A finger lever for a quarter-turn valve; the user should see from its direction whether the valve is open.

It is built round a knurled stainless sleeve, 10.5 mm across and 12.5 mm long, that sits on the valve's shaft. Take the sleeve's back face as datum. An M3 set screw enters the sleeve from the side, 2.8 mm from that face, and must stay reachable with a key.

Behind the lever, a 17.5 mm nut ends 0.8 mm from the datum, and this gap closes as the valve wears. The lever swings from upright to the left. Stay within 45 mm of the shaft's axis, because of a socket above and a plate at the side.

Turning takes about 0.3 N m. At the stops a hand may apply 2 N m. It is wiped with ethanol, and autoclaved at 121 °C on the valve. We need 3,000 a year.

With 3,000 a year and a metal sleeve to hold, I mould the lever over the sleeve in PP with 30% glass. PP withstands ethanol and melts only at about 165 °C, so the unloaded lever keeps its shape in the autoclave. The mould opens along the shaft, with 1 degree of draft.

A long tail reaches 35 mm one way and a pointed nose 18.5 mm the other, so the direction is plain. At the tail's end 0.3 N m needs about 9 N, and 2 N m is 57 N. Over the sleeve's surface 2 N m makes about 0.9 MPa of shear, which the knurl passes on.

The hub is 15 mm across and leaves about 2.2 mm of plastic round the sleeve, with 3 mm in front of it. Only the hub reaches back to the nut; the blade starts 5 mm further forward. Tail and nose are cored from behind to 2 mm side walls, so that they don't sink. A 3.4 mm hole through the hub, formed by a side pin, lets the set screw in.

CAD program (CadQuery, mm):

```python
"""Lever."""

import math
import cadquery as cq

HUB_D = 15
HUB_H = 5
LEVER_H = 15.5
TAIL_L, TAIL_W, TAIL_BACK, TAIL_FRONT = 35, 10.5, 7, 13.5
WAIST_W, SHOULDER_L, SHOULDER_W, NOSE_L, NOSE_W = 16, 14, 8, 18.5, 3.5
LEVER_WALL, LEVER_R = 2, 1.5
INSERT_D = 10.5
INSERT_L = 12.5
GRUB_AT = 2.8
GRUB_HOLE = 3.4
DRAFT = 1


def lean(height):
    """What the draft takes over a height."""
    return height * math.tan(math.radians(DRAFT))


def lever_back():
    """Side outline, as (length, height), of the blade's back face."""
    return [(-NOSE_L - 1, HUB_H), (HUB_D / 2 + 1, HUB_H), (TAIL_L + 1, TAIL_BACK)]


def lever_plan():
    half = [(NOSE_W / 2, -NOSE_L), (SHOULDER_W / 2, -SHOULDER_L), (WAIST_W / 2, 0), (TAIL_W / 2, TAIL_L)]
    points = half + [(-x, y) for x, y in half[::-1]]
    return cq.Workplane("XY", origin=(0, 0, HUB_H)).polyline(points).close()


def lever_room():
    # Cored pockets behind tail and nose
    room = (
        lever_plan()
        .offset2D(-LEVER_WALL, "intersection")
        .extrude(TAIL_FRONT - LEVER_WALL - HUB_H, taper=DRAFT)
    )
    hub = cq.Solid.makeCone(HUB_D / 2, HUB_D / 2 + lean(LEVER_H), LEVER_H, pnt=cq.Vector(0, 0, HUB_H))
    return room.cut(cq.Workplane(obj=hub))


side = [*lever_back(), (TAIL_L + 1, TAIL_FRONT), (0, LEVER_H), (-NOSE_L - 1, LEVER_H)]
lever = (
    lever_plan()
    .extrude(LEVER_H, taper=DRAFT)
    .intersect(cq.Workplane("YZ").polyline(side).close().extrude(WAIST_W, both=True))
)
lever = (
    lever.edges()
    .filter(lambda edge: max(v.Center().z for v in edge.Vertices()) > TAIL_FRONT - 1)
    .fillet(LEVER_R)
)

hub = cq.Workplane(obj=cq.Solid.makeCone(HUB_D / 2 - lean(HUB_H), HUB_D / 2, HUB_H))
bore = cq.Workplane("XY").circle(INSERT_D / 2).extrude(INSERT_L)
grub = cq.Workplane("YZ", origin=(0, 0, GRUB_AT)).circle(GRUB_HOLE / 2).extrude(HUB_D)

result = lever.union(hub).cut(lever_room()).cut(bore).cut(grub)
```
